A spring balancer holds up a robot's arm. As the arm leans out, this bar is drawn from the barrel and squeezes coil springs that surround it.

With z = 0 at the bar's outer end:
- End pieces of weldable steel, made to suit the bar, stand with their shoulders at z = 0 and z = −735 mm.
- A plastic bearing, bored to suit, sits in an 88 mm hole of the barrel's end wall. It runs on the bar between z = −66 and −386.
- The springs are 93 mm across inside and must not rub on the bar. A floating plastic guide between them slides on it.
- Pull: 3 to 18 kN, at every arm movement.
- Dust settles on the exposed stretch.
- 400 a year; keep it light.

The pull alone would need only a thin rod, but the bar must also guide the floating piece between the springs. So it fills most of their bore: 76 mm across leaves 8.5 mm to the coils and about 6 mm of wall for the plastic bearing in its 88 mm hole.

At that diameter a tube is the natural form. A 6 mm wall gives 1,319 mm², so 18 kN makes 14 MPa. It weighs 7.6 kg, where a solid bar would weigh 26 kg.

It is sawn from S355 precision tube to 735 mm, with plain square ends on which the end pieces are centred and welded. The drawn surface is round enough to need no turning. It is ground smooth, because a rough bar would wear the plastic.

CAD program (OpenSCAD, mm):

```openscad
// Drawbar.

$fn = 96;

DRAWBAR_D = 76;
DRAWBAR_WALL = 6;
DRAWBAR_LENGTH = 735;

eps = 0.01;

module tube(d, wall, length) {
    difference() {
        cylinder(d = d, h = length);
        translate([0, 0, -eps])
            cylinder(d = d - 2 * wall, h = length + 2 * eps);
    }
}

translate([0, 0, -DRAWBAR_LENGTH])
    tube(DRAWBAR_D, DRAWBAR_WALL, DRAWBAR_LENGTH);
```
